- End fitting of a light robot rod. It holds the plastic cup that rides on a ball joint.
- Datum: ball's centre; z along the rod, x away from the ball stud.
- Ball: 10 mm. The rod swings 45° to each side on it.
- Cup: 12 mm outside, pressed in along x; its back must seat at x = 5.5.
- Rod: carbon tube, 8 mm outside and 6 mm inside, on an axis at x = 2.5. It starts at z = 30.5, with 0.5 mm left for glue.
- A spring post with an M3 thread enters along x at z = 25. The spring pulls across the rod with up to 40 N, toward the stud's side.
- Load along the rod: 43 N.
- Every gram moves with the robot.
- 1,440 a year.

Most of this part is round about the rod's axis, so it is turned from 6061-T6 bar: a 16 mm ball-shaped head, an 8 mm shank as thick as the rod, and a spigot 5.9 mm in diameter and 12 mm long for the tube. The glue round the spigot sees 43 N / 222 mm² = 0.2 MPa of shear.

Flats milled on the head leave it 6.5 mm thick. The open face lies 0.5 mm behind the ball's centre, so the metal covers less than half the ball and the rod can swing. The cup's seat is 12 mm wide and 5 mm deep, which puts its floor at x = 5.5; a 7 mm hole runs on through the back.

The bare spigot in the glue gap is the weak section. 40 N x 25 mm = 1 N m on its 20 mm³ is 50 MPa; beside the tapped M3 hole it is 45 MPa. 6061-T6 yields at roughly 240 MPa, so the shank need not be thicker than the rod. Anodising finishes it.

CAD program (build123d, mm):

```python
"""Socket. The rod runs along +z, and its axis is x = 0; the ball's centre lies at x = -2.5, so each x here is 2.5 less than in the brief."""

from build123d import *

ROD_D = 8
ROD_BORE = 6
SOCKET_D, SOCKET_L, SPIGOT_L, SOCKET_FACE, SOCKET_BACK, SOCKET_FLAT = 16, 30, 12, -2, 4.5, 11
LINER_D = 12
LINER_T = 5
SPRING_AT = 25
LEAD_IN = 0.4
HANG = (Align.CENTER, Align.CENTER, Align.MAX)
MIDDLE = [(0, 0)]


def wall(axis, at):
    """An upright face that looks along +X, -X, +Y or -Y; its y is the piece's z."""
    normal = Vector(1, 0, 0) if axis[1] == "X" else Vector(0, 1, 0)
    look = normal * (1 if axis[0] == "+" else -1)
    return Plane(normal * at, Vector(0, 0, 1).cross(look), look)


def holes(plane, points, d, depth=None):
    with Locations(plane), Locations(*points):
        if depth:
            Cylinder(d / 2, depth, align=HANG, mode=Mode.SUBTRACT)
        else:
            Hole(d / 2)


def lead_ins(plane, points, d):
    """Chamfers the mouths of close bores."""
    with Locations(plane), Locations(*points):
        Cone(d / 2 - LEAD_IN, d / 2 + LEAD_IN, 2 * LEAD_IN, align=HANG, mode=Mode.SUBTRACT)


def block(x, y, z, mode=Mode.ADD):
    """A box between two values of x, of y and of z."""
    with Locations((sum(x) / 2, sum(y) / 2, sum(z) / 2)):
        Box(abs(x[1] - x[0]), abs(y[1] - y[0]), abs(z[1] - z[0]), mode=mode)


def about(size):
    return -size / 2, size / 2


def outline(points, plane=Plane.XY, radius=0):
    with BuildSketch(plane) as sketch:
        with BuildLine():
            Polyline(*points, close=True)
        make_face()
        if radius:
            fillet(sketch.vertices(), radius)
    return sketch.sketch


def spin(points):
    """A turned body from its half section (radius, z)."""
    revolve(outline(points, Plane.XZ), Axis.Z)


with BuildPart() as socket:
    Sphere(SOCKET_D / 2)
    end, spigot = SOCKET_L + SPIGOT_L, ROD_BORE / 2 - 0.05
    spin([(0, 0), (ROD_D / 2, 0), (ROD_D / 2, SOCKET_L), (spigot, SOCKET_L), (spigot, end - 0.5), (spigot - 0.5, end), (0, end)])
    block((-SOCKET_D, SOCKET_FACE), about(SOCKET_D), (-SOCKET_D, SOCKET_FLAT), Mode.SUBTRACT)
    block((SOCKET_BACK, SOCKET_D), about(SOCKET_D), about(SOCKET_D), Mode.SUBTRACT)
    holes(wall("-X", SOCKET_FACE), MIDDLE, LINER_D, LINER_T)
    lead_ins(wall("-X", SOCKET_FACE), MIDDLE, LINER_D)
    holes(Plane.YZ, MIDDLE, 7)
    holes(Plane.YZ, [(0, SPRING_AT)], 3)  # M3 for the spring's anchor

result = socket.part
```
